Two of these hold the front bumper of a 420 kg self-driving sweeper, which consists of two bowed tubes, 32 mm across, one above the other. From the upper front one of three M10 bolts in a gusset on the frame, with the others 48 below and 56 behind it, the tubes' axes lie 154.5 ahead, at 151 and 301 below; a cross tube lies 22 above the bolt, the plastic front begins 26 ahead of it with an opening 22 wide, open at the bottom, whose top edge lies 124 below, and a laser scanner needs a clear view forward between 176 and 211 below. A bump at 0.5 m/s can put 2,700 N on either tube beside one bracket, people can touch the edges, and 400 are made a year.

The bump pushes straight back, in the plane of an upright plate, where a plate is stiffest. So the bracket is flat, laser cut from 7.94 mm S235, and the same piece fits both sides.

It is a post behind the plastic front with an arm to each tube. The arms are 40 high. The upper one ends 171 below the datum bolt and the lower one starts at 281, which leaves the scanner's view open. Each arm ends in a cradle of 33.2 that sets the tube's place for welding.

The post widens upward with the bending moment, from 45 at the foot to 78 at the lower bolt. There 2,700 N on the lower tube acts with a lever of 253 mm: 683 N m, or about 110 MPa at the front edge beside the bolt hole. The steel yields at 235.

The plate is too long for the tumbler, so its cut edges are rounded with abrasive brushes before the powder coat.

CAD program (CadQuery, mm):

```python
"""Bumper bracket. A post behind the fascia with an arm to each bar; the front scanner looks through between them.
x and z are the machine's: from the floor under the rear axle, with the nose toward -x and z up. The brief's datum bolt is at x = -935, z = 426."""

import math
import cadquery as cq

DECK_T = 4.76
THICK = 7.94
TUBE_H = 30
BELT = 483  # top of the deck, where the shell stands
RAIL_TOP = BELT - DECK_T
RAIL_LOW = RAIL_TOP - TUBE_H
BAR_D = 32
BAR_R = 800
BUMPER_TIP = -1157
BARS = {"upper": (275, 17.5), "lower": (125, 26)}  # height, half the angle of the bow
SAFETY_PROUD = 25
BUMPER_Y, ARM_H, POST_X, POST_W = 200, 40, -953, (45, 78, 92)  # a bracket's arms, and its post: front edge; width at the foot, the neck and the head
BUMPER_BOLTS = [(-935, 426), (-935, 378), (-879, 426)]

bar_centre = BUMPER_TIP + SAFETY_PROUD + BAR_D / 2 + BAR_R
nest = bar_centre - math.sqrt((BAR_R - BAR_D / 2) ** 2 - (BUMPER_Y + THICK) ** 2) - BAR_D / 2 - 0.5
(high, _), (low, _), (foot, neck, head) = *BARS.values(), POST_W
tip, half, top = nest + 4, ARM_H / 2, RAIL_LOW - 5

# x, z and corner radius
outline = [
    (POST_X, top, 5),
    (POST_X, high + half, 5),
    (tip, high + half, 0),
    (tip, high - half, 0),
    (POST_X, high - half, 12),
    (POST_X, low + half, 20),
    (tip, low + half, 0),
    (tip, low - half, 0),
    (POST_X + foot, low - half, 35),
    (POST_X + neck, BUMPER_BOLTS[1][1], 40),
    (POST_X + head, top - 30, 20),
    (POST_X + head, top, 5),
]

bracket = cq.Workplane("XZ").polyline([(x, z) for x, z, _ in outline]).close().extrude(THICK)
for x, z, r in outline:
    if r > 0:
        corner = cq.selectors.NearestToPointSelector((x, -THICK / 2, z))
        bracket = bracket.edges("|Y").edges(corner).fillet(r)

nests = cq.Workplane("XZ").pushPoints([(nest, high), (nest, low)]).circle((BAR_D + 1.2) / 2).extrude(THICK)
bolts = cq.Workplane("XZ").pushPoints(BUMPER_BOLTS).circle(11 / 2).extrude(THICK)

result = bracket.cut(nests).cut(bolts)
```
